- Deck of a camera drone. The battery lies on it, over a thin soft pad, so nothing may stand proud of its upper face.
- Datum: centre line x = 0; y forward from the middle of the craft; mm.
- It stands on eight posts with M3 threads, 5 across flats: (±7.9, 51.4), (±9.2, 0.9), (±9.2, −32), (±9.2, −89.5).
- It drops into a recess between two side covers. Half width of the recess: 11.25 at y = 67, 12.25 at 45, 13.35 at 9, 13.45 at −28.6, 13.85 at −95. The camera cage stands at y = 67.15 and the tail at −95.15.
- A battery strap of 20 x 2 mm webbing runs under the deck and turns up round both side edges, from y = 17.5 to 37.5. There a slit in each cover widens the recess and leaves 2.5 mm beside the deck.
- Load: the pack presses down with 37 N at full throttle, anywhere along the deck.
- Low mass matters. Outdoor use; 300 a year.

Posts up to 57.5 mm apart carry the pack, so the deck is a beam and wants stiffness for little weight. T700 carbon laminate, 2.5 mm thick, gives that, and at 300 a year routing needs no tool of its own.

The outline follows the recess with 0.15 mm of play and is 162 mm long. Routed laminate with square edges can saw through the battery strap and drop the pack, so both side edges are rounded to 0.5 mm, above and below, from y = 15 to 40. Eight M3 holes are countersunk to 6.72 mm at 90°, so the heads lie flush under the pad. The sink takes 1.76 mm of the thickness and leaves 0.74 mm of straight hole below.

Ten triangles lighten the plate between the posts and leave a strip along each edge and down the middle. The foremost pair leaves the least, about 9.3 mm of width. With all 37 N right there, 15.4 mm from one pair of posts and 35.1 mm from the next, the moment is 37 x 15.4 x 35.1 / 50.5 = 396 N mm. Over a section of 9.3 x 2.5 mm, less its four rounds, that is 42 MPa, which is low for this laminate. A slot 3.2 mm wide lies on the centre line, open to the front. A round hole in its place would leave only 0.7 mm of laminate before the front edge, which would break out.

CAD program (FreeCAD, mm):

```python
"""Top plate."""

import math
import FreeCAD as App
import Part
from FreeCAD import Vector

TOP_T = 2.5
M3_CLEAR = 3.2
COUNTERSINK = 6.72
MOTOR_X, MOTOR_Y = 121.5, 98.5
FRONT = dict(y=MOTOR_Y, angle=22.5, outer=97, inner=123, lobe=1)  # outer, inner: its two screws, from the motor
REAR = dict(y=-MOTOR_Y, angle=-41.5, outer=122, inner=150, lobe=-1)
DECK_FRONT = 67
DECK_REAR = -95
POD_HALF, BULGE_HALF = 25.2, 18.8
RIM = 1
COVER_ROWS = [  # y, then half widths of the side covers from their top edge down; only the first is used here
    (DECK_FRONT, 12.1, 12.4, 12.4, 12.4, 12.6), (62, 12.3, 14.4, 15, 15.4, 18), (55.5, 12.6, 17.2, 17.9, 18.4, 20.8),
    (49.5, 12.9, 17.6, 18.4, 19.4, 24.4), (45, 13.1, 17.9, 20.4, POD_HALF, POD_HALF), (9, 14.2, 17.9, 20.4, POD_HALF, POD_HALF),
    (3.6, 14.3, 17.9, 20, 21.2, 22.4), (-5.5, 14.3, 17.6, 19.8, 19.8, 25.2), (-14.5, 14.3, 15.1, 15.4, 15.4, 15.9),
    (-18, 14.3, 14.6, 14.6, 14.6, 14.7), (-28.6, 14.3, 14.6, 14.6, 14.6, 14.7), (-36, 14.5, 16.7, BULGE_HALF, BULGE_HALF, BULGE_HALF),
    (-70, 14.6, 16.7, BULGE_HALF, BULGE_HALF, BULGE_HALF), (DECK_REAR, 14.7, 15.1, 15.2, 15.2, 15.4)]
SIGHT_Y = 64.7  # centre of the round inner end of the open slot at the front of the deck
STRAP_EDGE = (40, 15, 0.5)  # from y, to y, radius: here the battery strap turns round the side edges
MID_POST, REAR_POST = (9.2, -32), (9.2, -89.5)


def rounded(corners):
    """A polygon through (x, y, corner radius)."""
    arcs = []
    for before, (x, y, radius), after in zip(corners[-1:] + corners[:-1], corners, corners[1:] + corners[:1]):
        corner = Vector(x, y, 0)
        u = (Vector(before[0], before[1], 0) - corner).normalize()
        v = (Vector(after[0], after[1], 0) - corner).normalize()
        half = u.getAngle(v) / 2
        setback = radius / math.tan(half)
        middle = corner + (u + v).normalize() * (radius / math.sin(half) - radius)
        arcs.append((corner + u * setback, middle, corner + v * setback))
    edges = []
    for arc, following in zip(arcs, arcs[1:] + arcs[:1]):
        edges.append(Part.Arc(*arc).toShape())
        edges.append(Part.LineSegment(arc[2], following[0]).toShape())
    return Part.Face(Part.Wire(edges))


def both(points):
    """Points of the right side, followed by their mirror images on the left."""
    return [*points, *[(-p[0], *p[1:]) for p in reversed(points)]]


def on_arm(arm, x, y=0):
    """Where a point of a right-hand arm lies in plan."""
    turn = math.radians(arm["angle"])
    return MOTOR_X + x * math.cos(turn) - y * math.sin(turn), arm["y"] + x * math.sin(turn) + y * math.cos(turn)


def deck_half(y):
    """Half width of the top plate, between the rims of the covers."""
    for (y0, x0, *_), (y1, x1, *_) in zip(COVER_ROWS, COVER_ROWS[1:]):
        if y >= y1:
            return x0 + (x1 - x0) * (y - y0) / (y1 - y0) - RIM


def deck_outline(*ys):
    """The plate's outline from the first y back to the last."""
    points = [Vector(x, y, 0) for x, y in both([(deck_half(y), y) for y in ys])]
    return Part.Face(Part.makePolygon(points + points[:1]))


INNER_SCREWS = both([on_arm(arm, -arm["inner"]) for arm in (FRONT, REAR)])
POSTS = both([MID_POST, REAR_POST])
STANDOFFS = INNER_SCREWS + POSTS

up = Vector(0, 0, TOP_T)
strap_front, strap_rear, strap_round = STRAP_EDGE
part = deck_outline(strap_front, strap_rear).extrude(up)
side_edges = [e for e in part.Edges if abs(e.CenterOfMass.y - (strap_front + strap_rear) / 2) < 0.1
              and abs(e.CenterOfMass.x) > 1]
part = part.makeFillet(strap_round, side_edges)  # its four side edges, so that they don't cut the strap
part = part.multiFuse([
    deck_outline(DECK_FRONT, 45, strap_front).extrude(up),
    deck_outline(strap_rear, 9, -28.6, DECK_REAR).extrude(up),
]).removeSplitter()

# open to the front, where a web would break out
r = M3_CLEAR / 2
slot_end = Part.Arc(Vector(-r, SIGHT_Y, 0), Vector(0, SIGHT_Y - r, 0), Vector(r, SIGHT_Y, 0)).toShape()
slot_sides = Part.makePolygon([Vector(r, SIGHT_Y, 0), Vector(r, DECK_FRONT + 1, 0),
                               Vector(-r, DECK_FRONT + 1, 0), Vector(-r, SIGHT_Y, 0)])
cuts = [Part.Face(Part.Wire([slot_end, *slot_sides.Edges])).extrude(up)]
for y in (36, 16, -15.5, -49, -72):  # lightening triangles under the pad
    for x in (1, -1):
        cuts.append(rounded([(x * 1.3, y, 1.2), (x * 9.5, y + 8.5, 1.2), (x * 9.5, y - 8.5, 1.2)]).extrude(up))
for cutter in cuts:
    part = part.cut(cutter)

sink_depth = (COUNTERSINK - M3_CLEAR) / 2
for x, y in STANDOFFS:  # for ISO 10642 M3
    part = part.cut(Part.makeCylinder(M3_CLEAR / 2, TOP_T + 2, Vector(x, y, -1)))
    part = part.cut(Part.makeCone(M3_CLEAR / 2, COUNTERSINK / 2, sink_depth, Vector(x, y, TOP_T - sink_depth)))

result = part
Part.show(result)
```
